- Half of the closed rim round a wire shelf grid; two halves meet in the middle of the shelf's short sides.
- Datum: shelf centre and mid-plane; x along the shelf, y toward this half.
- Joint: a bought ribbed connector at x = ±240.5 mm. It reaches 20 mm into each half, grips a 16 mm bore, and has a 0.6 mm flange centred on y = 0.
- Grid: four coated 3 mm wires end in this half, at x = ±61.5 and ±184.5 mm, 0.4 mm below mid-plane, tips at y = 128 mm. The other wires stay within y = 112.5 mm.
- Support: 19 mm round arms under the short sides, their tops 9.5 mm below mid-plane. One countersunk ST3.9 x 32 screw a side, head 7.5 mm, enters from above at y = 34 mm.
- A rear half must stay clear of uprights at y = 141.5 mm.
- Load: 25 N down, through the four wires.
- Damp hats; black; 9,000 a year.

The connector's 16 mm bore and the arms' height lead to 19 x 1.5 mm steel tube, which is ample for 25 N. I bend it to a U, 500 mm wide, and powder coat it black. Corners of 60 mm centre-line radius leave straight legs of about 63 mm. These hold the connector's 20 mm, the screw at 34 mm, and a length for the bender to clamp.

The wire holes go through the inner wall only. They are 3.8 mm, which leaves room for the coat on wire and hole, and are countersunk to 5.8 mm. The screw holes are 5.5 mm in both walls, so a 3.9 mm screw has 0.8 mm of float each way to find its pilot hole. A 7.5 mm countersink on top lets the head lie flush and close the hole; the underside is countersunk as well. The tube's ends are chamfered 0.4 mm inside and out, so that the connector's ribs enter without being shaved.

CAD program (CadQuery, mm):

```python
"""Frame half."""

from math import sqrt
import cadquery as cq

TUBE_D = 19
FRAME_WALL = 1.5
TUBE_R = TUBE_D / 2
DEBURR = 0.4
SHELF_L, SHELF_W, CORNER_R = 500, 265, 60
SIDE_X, BACK_Y = (SHELF_L - TUBE_D) / 2, (SHELF_W - TUBE_D) / 2
DOWEL_FLANGE = 0.6
HEAD_D = 7.5
CLEAR_D = 5.5
SINK_D = HEAD_D
SCREW_YS = (-34, 34)
PITCH_X = 41
WIRES_ACROSS = 10
WIRE_HOLE_D = 3.8
WIRE_SINK_D = WIRE_HOLE_D + 2
GRID_XS = [(i - (WIRES_ACROSS - 1) / 2) * PITCH_X for i in range(WIRES_ACROSS)]
CARRIER_XS = GRID_XS[::3]


def bent_tube(radius, wall):
    end_y = DOWEL_FLANGE / 2
    path = (
        cq.Workplane("XY")
        .moveTo(-SIDE_X, end_y)
        .lineTo(-SIDE_X, BACK_Y - radius)
        .tangentArcPoint((radius, radius))
        .lineTo(SIDE_X - radius, BACK_Y)
        .tangentArcPoint((radius, -radius))
        .lineTo(SIDE_X, end_y)
    )
    return (
        cq.Workplane("XZ", origin=(-SIDE_X, end_y, 0))
        .circle(TUBE_R)
        .circle(TUBE_R - wall)
        .sweep(path)
        .faces("%PLANE")
        .edges()
        .chamfer(DEBURR)
    )


def sunk_holes(body, plane, points, d, sink_d, depth):
    """Holes from a tube's crown, with a 90 degree countersink that is sink_d across there."""
    return (
        body.copyWorkplane(cq.Workplane(plane).workplane(offset=1))
        .pushPoints(points)
        .cskHole(d, sink_d + 2, 90, depth + 1)
    )


def frame_screws():
    return [(x, SCREW_YS[1]) for x in (-SIDE_X, SIDE_X)]


def wire_holes():
    """Where the carrier wires enter the tube; the outer two meet the start of the corners."""
    inner_r = CORNER_R - TUBE_R
    return [(x, BACK_Y - CORNER_R + sqrt(inner_r**2 - max(abs(x) - SIDE_X + CORNER_R, 0) ** 2)) for x in CARRIER_XS]


half = bent_tube(CORNER_R, FRAME_WALL)

# On top at every screw, and underneath where the frame lies on the arms.
top = cq.Plane((0, 0, TUBE_R), (1, 0, 0), (0, 0, 1))
underside = cq.Plane((0, 0, -TUBE_R), (-1, 0, 0), (0, 0, -1))
for plane in (top, underside):
    half = sunk_holes(half, plane, frame_screws(), CLEAR_D, SINK_D, TUBE_R)

half = sunk_holes(
    half,
    cq.Plane.named("XZ"),
    [(x, 0, -y) for x, y in wire_holes()],
    WIRE_HOLE_D,
    WIRE_SINK_D,
    TUBE_R,
)

result = half
```
